Two energy chains end at a robot's carriage, and this part carries both ends; all positions are from the top of the carriage plate under the middle of the sliding arm, x to the right and y to the rear. The plate ends at y = 135, but left of x = 125 its edge slants rearward, to y = 165 at x = 95; it offers M4 threads at x = 120, 195 and 238, y = 123; a 73 mm wide chain starts at plate level with M4 screws at x = 145 ±30.5, y = 155 and runs rearward, needing support to about y = 440, while a 91 mm wide one ends 32 mm higher with M4 screws at x = 302, y = 180.5 ±39.5. The arm's side is at x = 90, a 12 mm cable must pass down near x = 212, y = 205, each chain loads it with some 20 N, and 300 are needed a year.

Two seats at different heights and light loads call for one bent sheet. It is cut from 2 mm DC01, bent on the brake and powder coated; at 300 a year that needs no tool.

The main panel lies on the carriage plate for 23 mm, under three M4 screws, and runs on to y = 440. Its flat is 79 mm wide there, so the 73 mm chain rests on it fully. A 20 mm flange, bent down along the edge next to the arm, stiffens most of the 305 mm that overhang.

At the right, the sheet rises and turns outward into a shelf whose top is at 32 mm, for the second chain.

Sheet of 2 mm is too thin for M4 threads, so the four bracket screws get 5.4 mm holes for self-clinching nuts, pressed in from below. A 36 mm hole lets the cable down and has room for a grommet.

The part in OpenSCAD (millimetres):

```openscad
// Chain deck.

$fn = 96;
eps = 0.01;

CLEAR_4 = 4.5;
SHEET = 2;
BEND_R = 2;
NUT_HOLE = 5.4;
BIG_CHAIN = [56, 50, 91];
SMALL_CHAIN = [46, 35, 73];

SHELF_X = 255;
SHELF_Z = 32;
SHELF_END = 335;
SHELF_Y = [131, 230];
DECK_X = 104;
DECK_Y = 112;
GUIDE_X = 185;
GUIDE_Y = 440;
LIP_Y = 175;
LIP_Z = -20;
DECK_SCREWS = [for (x = [120, 195, 238]) [x, 123]];
DECK_WAY = [212, 205];
DECK_WAY_D = 36;
Z_CHAIN_Y = (SHELF_Y[0] + SHELF_Y[1]) / 2;
X_CHAIN_X = 145;
X_CHAIN_Y = 190;
END_SCREW = 35;  // an end bracket's screws, from its pins

OUTER_R = BEND_R + SHEET;
LAP = 1;  // how far the bent strips run into the flat deck

// The two screws of a chain's end bracket, as [across the chain, along it].
function end_screws(chain, middle, pins, way) =
    [for (side = [-1, 1]) [middle + side * (chain[2] / 2 - 6), pins + way * END_SCREW]];

function swapped(points) = [for (p = points) [p[1], p[0]]];

function arc(centre, r, from, to, steps = $fn / 4) =
    [for (i = [0 : steps]) let (a = from + (to - from) * i / steps) centre + r * [cos(a), sin(a)]];

// Holes up through a sheet whose lower face is at z.
module drill(points, d, z = 0) {
    for (p = points)
        translate([p[0], p[1], z - eps])
            cylinder(d = d, h = SHEET + 2 * eps);
}

// A bent strip: its profile in x and z, drawn out over a range of y.
module strip(y, profile) {
    translate([0, y[1], 0])
        rotate([90, 0, 0])
            linear_extrude(y[1] - y[0])
                polygon(profile);
}

// The flat deck, cut back for its bends.
module flat_deck() {
    left = DECK_X + BEND_R;
    right = SHELF_X - OUTER_R;
    linear_extrude(SHEET)
        intersection() {
            // the slope runs on past the shelf's bend line
            polygon([
                [DECK_X, DECK_Y], [SHELF_X, DECK_Y], [SHELF_X, SHELF_Y[1]],
                [GUIDE_X, 300], [GUIDE_X, GUIDE_Y], [DECK_X, GUIDE_Y]
            ]);
            translate([left, DECK_Y - 1])
                square([right - left, GUIDE_Y - DECK_Y + 2]);
        }
}

// Up from the deck and out to the shelf's end.
module shelf() {
    low = [SHELF_X - OUTER_R, OUTER_R];
    high = [SHELF_X + BEND_R, SHELF_Z - OUTER_R];
    strip(SHELF_Y, concat(
        [[low[0] - LAP, 0]],
        arc(low, OUTER_R, -90, 0),
        arc(high, BEND_R, 180, 90),
        [[SHELF_END, SHELF_Z - SHEET], [SHELF_END, SHELF_Z]],
        arc(high, OUTER_R, 90, 180),
        arc(low, BEND_R, 0, -90),
        [[low[0] - LAP, SHEET]]
    ));
}

// Down along the deck's left edge.
module lip() {
    centre = [DECK_X + BEND_R, -BEND_R];
    strip([LIP_Y, GUIDE_Y], concat(
        [[centre[0] + LAP, SHEET]],
        arc(centre, OUTER_R, 90, 180),
        [[DECK_X - SHEET, LIP_Z], [DECK_X, LIP_Z]],
        arc(centre, BEND_R, 180, 90),
        [[centre[0] + LAP, 0]]
    ));
}

difference() {
    union() {
        flat_deck();
        shelf();
        lip();
    }
    drill(DECK_SCREWS, CLEAR_4);
    drill([DECK_WAY], DECK_WAY_D);
    drill(end_screws(SMALL_CHAIN, X_CHAIN_X, X_CHAIN_Y, -1), NUT_HOLE);
    drill(swapped(end_screws(BIG_CHAIN, Z_CHAIN_Y, SHELF_END + 2, -1)), NUT_HOLE, SHELF_Z - SHEET);
}
```
